Two threaded fittings pass through the rear wall of an incubator chamber, and each needs a seal between its collar and the wall. Warm air with 5 % CO2 must not leak into the hot gap behind.

The collar is a flat hexagon, 19 mm across flats. Its M10x1 shank passes a 10.2 mm hole in polished 1 mm sheet and screws into a nut welded behind. For the first 1.5 mm next to the collar, where the seal lies, the thread is relieved to 8.6 mm. The fitting is tightened with a spanner from inside the chamber, so the collar turns on the seal. It is also taken out for service.

Pressure across the joint is at most 5 mbar. The chamber runs day and night at 37 °C and more than 85 % humidity, is wiped with 70 % ethanol, and is sterilised with dry air at 180 °C.

At 1,500 incubators a year we need 3,000 seals.

With only 5 mbar to hold, the seal needs a soft, even contact rather than a high clamping force. What rules out most rubbers is the 180 °C sterilising; silicone bears it, and the ethanol too.

A flat ring is enough, so it is cut from 1 mm sheet with a steel-rule die and needs no mould. Tightening squeezes it by a fifth, to 0.8 mm, which presses it against both faces. Nothing stops the collar there, so the fitting is turned only a fifth of a turn past first touch: 0.2 mm at the thread's 1 mm pitch.

The 10 mm bore just slips over the M10 thread. The outside is 18 mm. In the relief the ring has 0.7 mm of play to each side, so it is centred by hand, with its edge 0.5 mm inside the collar's flats. Rubber keeps its volume, so the squeeze widens the ring from 4 mm to about 5 mm, half of the growth outward, and brings the edge level with the flats. Centred so, the ring is clamped over its full width and no loose rim is left to catch dirt; if it shows past a flat, the fitting is loosened and the ring centred again. Round the 10.2 mm hole it still seals on a band at least 3.9 mm wide.

CAD program (OpenSCAD, mm):

```openscad
// Sealing washer.

$fn = 96;

COLLAR_D = 19;
SEAL_T = 1;
BORE_D = 10;

eps = 0.01;

difference() {
    cylinder(d = COLLAR_D - 1, h = SEAL_T);
    translate([0, 0, -eps])
        cylinder(d = BORE_D, h = SEAL_T + 2 * eps);
}
```
